A drawing toy stands on three felt pens. This part hangs from its round deck and gives one pen something to be banded to.

Datum: the toy's upright centre line and the floor, with the caps on the pens. The caps come off for drawing, and the toy then stands 6 mm lower.
- The deck's top is 70 mm up and its edge is at 37.5 mm radius. Two pilots for 2.3 mm tapping screws, with heads 4.4 mm across, lie at 34 mm radius, 5 mm apart across the leg.
- A cell holder's side stands at 31.5 mm from the centre.
- The pen is 8.4 mm across and upright, its axis at 46 mm radius. Rubber bands go round pen and leg 36 and 62.5 mm up.
- The lower end stays at least 20 mm up.
- Load: 0.3 N sideways at the pen's tip.
- Holes every 5 mm are wanted for the child's own ideas.
- Three a toy, 300,000 a year.

The pen's inner side lies at 46 − 4.2 = 41.8 mm radius, so the leg runs out over the deck's edge, turns down square and presents a flat face there. A strip of DC01 steel, 10 × 0.5 mm, does this with one bend in a progressive die.

It starts at 31.6 mm radius, just clear of the cell holder. That leaves the screw holes 2.4 mm from the end, with 1.2 mm of steel beyond them. The upright ends 29.5 mm above the floor, below the lower band, so both bands have flat steel behind them. With the caps off it ends 29.5 − 6 = 23.5 mm up, which meets the 20 mm asked for. One more pair of holes would take it 5 mm lower, to 18.5 mm with the caps off, 1.5 mm short.

Eight pairs of 2.4 mm holes at 5 mm steps fill the upright. They also set its strength. At the top pair, 67 mm above the floor, 5.2 mm of width is left: 0.3 × 67 = 20 mN m over 5.2 × 0.5² / 6 = 0.217 mm³ gives 93 MPa. Soft steel yields at 140 MPa or more.

CAD program (build123d, mm):

```python
"""Leg.

x runs across the strip, y outward and z up. The origin is the middle of the strip's inner end, on the deck's top:
31.6 mm from the toy's centre line and 70 mm above the floor.
"""

import math
from build123d import *

GRID = 5
SCREW_HOLE = 2.4
STRIP_W, STRIP_T, STRIP_CORNER, BEND_R = 10, 0.5, 1.5, 0.5
DISC_Z = 70
PEN_AT = 46
PEN_D = 8.4
LEG_FROM, LEG_SCREW, LEG_END = 31.6, 34, 29.5  # the end is 6 mm lower with the caps off
SIDES = (-1, 1)


def k_factor(radius):
    return 0.38 if radius <= STRIP_T else 0.43 if radius <= 3 * STRIP_T else 0.5


def allowance(bend, radius):
    return math.radians(abs(bend)) * (radius + k_factor(radius) * STRIP_T)


def flat_length(runs):
    return sum(straight + allowance(bend, radius) for straight, bend, radius in runs)


def along(runs, s):
    """The place on the strip's underside that lies s along the flat blank."""
    place = Location()
    for straight, bend, radius in runs:
        place, s = place * Pos(0, min(s, straight), 0), s - straight
        if s <= 0 or not bend:
            break
        centre = radius + STRIP_T if bend > 0 else -radius
        place = place * Pos(0, 0, centre) * Rot(bend * min(s / allowance(bend, radius), 1), 0, 0) * Pos(0, 0, -centre)
        s -= allowance(bend, radius)
        if s <= 0:
            break
    return place


def strip_side(runs):
    """The strip seen from its edge."""
    edges, s = [], 0

    def point(at, z):
        return tuple((along(runs, at) * Pos(0, 0, z)).position)[1:]

    for straight, bend, radius in runs:
        arc = allowance(bend, radius)
        for z in (0, STRIP_T):
            edges.append(Edge.make_line(point(s, z), point(s + straight, z)))
            if bend:
                edges.append(Edge.make_three_point_arc(*(point(s + straight + arc * share, z) for share in (0, 0.5, 1))))
        s += straight + arc
    with BuildSketch(Plane.YZ) as side:
        make_face(edges + [Edge.make_line(point(end, 0), point(end, STRIP_T)) for end in (0, s)])
    return side.sketch


def hole_pairs(places, d=SCREW_HOLE):
    return [(side * GRID / 2, s, d) for s in places for side in SIDES]


LEG_RUNS = ((PEN_AT - PEN_D / 2 - STRIP_T - BEND_R - LEG_FROM, -90, BEND_R), (DISC_Z - BEND_R - LEG_END, 0, 0))
LEG_HOLES = hole_pairs([LEG_SCREW - LEG_FROM] + [flat_length(LEG_RUNS) - GRID * (k + 0.5) for k in range(8)])


def point(place, *xyz):
    return [round(v, 3) for v in (place * Pos(*xyz)).position]


runs = LEG_RUNS
holes = LEG_HOLES
both_ways = False

with BuildPart() as strip:
    extrude(strip_side(runs), STRIP_W / 2, both=True)
    ends = [along(runs, s).position for s in ([] if both_ways else [0]) + [flat_length(runs)]]
    corners = [e for e in strip.edges() if e.length < 1.01 * STRIP_T and any((e.center() - end).length < STRIP_W / 2 + 0.01 for end in ends)]
    fillet(corners, STRIP_CORNER)
    for x, s, d in holes:
        with Locations(along(runs, s) * Pos(x, 0, STRIP_T / 2)):
            Cylinder(d / 2, 3 * STRIP_T, mode=Mode.SUBTRACT)
    if both_ways:
        mirror(about=Plane.XZ)

result = strip.part
```
